This is the upper of two plates that hold the four arms of a spraying drone. 500 a year.

From the drone's centre, x across and y along:
- Four arm clamps, centred 123 mm out at 45, 135, 225 and 315 degrees. Each has M4 threads 13 mm in and out from its centre and 22.5 mm to each side. Two M5 cap heads (8.5 mm wide, 5 mm high) stand on it at 22.5 mm to each side, and an M3 cap head at its centre. All three must be reached with the plate on.
- M3 spacers at (±50, ±108) and (±112.1, ±43.5).
- Cover walls at 136.5 mm (0 degrees), 145.5 (45), 144.5 (70) and 133.5 (90), mirrored to all quarters.
- Electronics below, 112 mm wide, of which the tallest stands up through the plate's middle to 4 mm above its top face, and four arm plugs that end 75 mm out and pull outwards by 14 mm. Both must be serviced from above.

At full thrust each clamp pushes inwards in the plate's plane with 1.8 kN. Damp air with spray mist.

The load lies in the plate's plane, so a flat ring does the work and nothing needs bending. I choose 3 mm 6061-T6, laser-cut, tumbled and anodised against the mist. All holes come from the same cut, which keeps the four clamps in place relative to each other.

The outline follows the cover's twelve walls and stays 3 mm inside them, with 8 mm corner radii. The middle is an eight-sided opening, 180 mm across x and y and 184 mm across the diagonals. The plugs need 75 + 14 = 89 mm of radius along the diagonals, and the opening gives 92. The ring that remains is 40.5 mm wide at its narrowest, holes aside, which carries the clamps' push round the opening.

Sixteen 4.5 mm holes take the clamp screws and eight 3.4 mm holes the spacer screws. Twelve 9.5 mm holes clear the cap heads, so an arm can be slackened without lifting the plate.

The model, in FreeCAD:

```python
"""Top plate."""

import math
import FreeCAD as App
import Part
from FreeCAD import Vector


def sin(angle):
    return math.sin(math.radians(angle))


def cos(angle):
    return math.cos(math.radians(angle))


def polar(radius, angle, across=0):
    return radius * cos(angle) - across * sin(angle), radius * sin(angle) + across * cos(angle)


def four(x, y):
    return [(x, y), (-x, y), (-x, -y), (x, -y)]


CLEAR = {3: 3.4, 4: 4.5, 5: 5.5, 6: 6.6}
ARM_ANGLES = (45, 135, 225, 315)  # rear right, rear left, front left, front right
BODY_SIDES = ((0, 141), (45, 150), (70, 149), (90, 138))  # direction and distance of the cover's outer faces at its lower rim, 4.5 mm further out than its inner faces at this plate
PLATE_T = 3
PLATE_INSET, PLATE_CORNER = 7.5, 8
HATCH_SIDES = ((0, 90), (45, 92), (90, 90))
SEAT_R = 123
SEAT_BOLT_X = 13
SEAT_BOLT_Y = 22.5
SEAT_PINCH = [(0, SEAT_BOLT_Y), (0, -SEAT_BOLT_Y)]
PINCH_BOLTS = [polar(SEAT_R, a, y) for a in ARM_ANGLES for _, y in SEAT_PINCH]
CLOCK_SCREWS = [polar(SEAT_R, a) for a in ARM_ANGLES]
SEAT_HOLES = [(sx * SEAT_BOLT_X, sy * SEAT_BOLT_Y) for sx in (1, -1) for sy in (1, -1)]
SEAT_BOLTS = [polar(SEAT_R + x, a, y) for a in ARM_ANGLES for x, y in SEAT_HOLES]
POST_AT = four(50, 108)
OUTER_BOLT, INNER_BOLT = (polar(SEAT_R + x, 45, -SEAT_BOLT_Y) for x in (SEAT_BOLT_X, -SEAT_BOLT_X))  # two clamp screws, from which the side spacers are set out
SIDE_SPACERS = four(OUTER_BOLT[0], 2 * INNER_BOLT[1] - OUTER_BOLT[1])
SPACER_AT = POST_AT + SIDE_SPACERS


def all_round(sides):
    """The sides of one quarter, mirrored into all four."""
    return sorted({(a % 360, d) for angle, d in sides for a in (angle, 180 - angle, 180 + angle, -angle)})


def corners(sides, inset=0):
    sides = [(a, d - inset) for a, d in all_round(sides)]
    return [((d * sin(b) - e * sin(a)) / sin(b - a), (e * cos(a) - d * cos(b)) / sin(b - a)) for (a, d), (b, e) in zip(sides, sides[1:] + sides[:1])]


TOP_HOLES = {CLEAR[3]: SPACER_AT, CLEAR[4]: SEAT_BOLTS, 9.5: PINCH_BOLTS + CLOCK_SCREWS}


def plate_outline(sides, inset, corner):
    points = [Vector(x, y, 0) for x, y in corners(sides, inset)]
    block = Part.Face(Part.makePolygon(points + points[:1])).extrude(Vector(0, 0, PLATE_T))
    upright = [e for e in block.Edges if e.BoundBox.ZLength > PLATE_T / 2]
    return block.makeFillet(corner, upright)


plate = plate_outline(BODY_SIDES, PLATE_INSET, PLATE_CORNER)
plate = plate.cut(plate_outline(HATCH_SIDES, 0, 2 * PLATE_CORNER))
holes = [Part.makeCylinder(d / 2, PLATE_T + 2, Vector(x, y, -1)) for d, places in TOP_HOLES.items() for x, y in places]
plate = plate.cut(holes)

result = plate
Part.show(result)
```
